When the wearer of a lifting suit stoops, a strap under the seat stops the suit from riding up. At worst it holds about 380 N. Bare webbing cuts in, so it needs a pad between it and the body.

The webbing is 38 mm wide and 1.5 mm thick. Its inner face runs straight for 136 mm across the middle, then bends up at each end round a radius of 71 mm. The strap's buckles hang further up at the sides and need the webbing free there, so keep the pad within 300 mm of length in all. The pad is sewn to the strap and moves with it as the legs straighten. It is worn over trousers, gets damp and rubs with every step. 200 a year.

The pad has to spread 380 N and still bend with the strap. I use a foam laminate, 4 mm thick, faced on both sides with nylon cloth that resists the rubbing and holds the stitches. It is cut flat on a laser, which seals the edges, and set over a form.

At 60 mm it stands 11 mm past the webbing on each side, which keeps the webbing's edges off the body. It covers the straight 136 mm and follows each end curve for 30 degrees, about 213 mm in all. A taut strap presses only where it bends, so the load falls on the end curves and hardly on the straight middle. Each end pulls up with half the load, about 190 N, and the pressure on the curves is 190 / (71 × 60) = 0.045 N/mm², against 0.07 under the bare strap.

The ends stop well before the buckles, so the strap can still be adjusted. But the pad as drawn is too short: the webbing bends through 77 degrees at each end, and past the pad's 30 it still presses bare on the body, at 0.07 N/mm² and with about half the load. The pad must follow each curve for 65 degrees, which makes it about 297 mm long. Its last 30 mm at each end must stay unsewn and pass behind the buckle, so that the webbing can still be drawn in by 70 mm. The last 12 degrees, with about 13 N a side, would take a pad of 323 mm, over the limit of 300. There a separate flap of the same laminate, sewn to each buckle's tab, must hang behind the webbing and lap the pad's end. The pad has no holes or shaped edges: a plain strip wastes little material and can be sewn on either way round.

CAD program (CadQuery, mm):

```python
"""Seat pad."""

import math
import cadquery as cq

WEB = 1.5  # thickness of webbing
SEAT_HALF = 68
SEAT_R = 72
SEAT_W, SEAT_PAD_T, SEAT_PAD_WRAP = 60, 4, 30
SEAT_PAD_END = 2  # straight at each end

pad_r = SEAT_R - (WEB + SEAT_PAD_T) / 2
outer_r, inner_r = pad_r + SEAT_PAD_T / 2, pad_r - SEAT_PAD_T / 2


def round_at(centre, radius, angle):
    """A point on a round, where the band has turned by that angle from x to z."""
    a = math.radians(angle)
    return centre[0] + radius * math.sin(a), centre[1] - radius * math.cos(a)


# the centres of the pad's two rounds: x, z
first = (SEAT_PAD_END, pad_r)
second = (
    first[0] + 2 * SEAT_HALF * math.cos(math.radians(SEAT_PAD_WRAP)),
    first[1] + 2 * SEAT_HALF * math.sin(math.radians(SEAT_PAD_WRAP)),
)

result = (
    cq.Workplane("XZ")
    .moveTo(0, -SEAT_PAD_T / 2)
    # outer face
    .lineTo(*round_at(first, outer_r, 0))
    .threePointArc(round_at(first, outer_r, SEAT_PAD_WRAP / 2), round_at(first, outer_r, SEAT_PAD_WRAP))
    .lineTo(*round_at(second, outer_r, SEAT_PAD_WRAP))
    .threePointArc(round_at(second, outer_r, 1.5 * SEAT_PAD_WRAP), round_at(second, outer_r, 2 * SEAT_PAD_WRAP))
    .polarLine(SEAT_PAD_END, 2 * SEAT_PAD_WRAP)
    .polarLine(SEAT_PAD_T, 2 * SEAT_PAD_WRAP + 90)
    # inner face
    .lineTo(*round_at(second, inner_r, 2 * SEAT_PAD_WRAP))
    .threePointArc(round_at(second, inner_r, 1.5 * SEAT_PAD_WRAP), round_at(second, inner_r, SEAT_PAD_WRAP))
    .lineTo(*round_at(first, inner_r, SEAT_PAD_WRAP))
    .threePointArc(round_at(first, inner_r, SEAT_PAD_WRAP / 2), round_at(first, inner_r, 0))
    .lineTo(0, SEAT_PAD_T / 2)
    .close()
    .extrude(SEAT_W / 2, both=True)
)
```
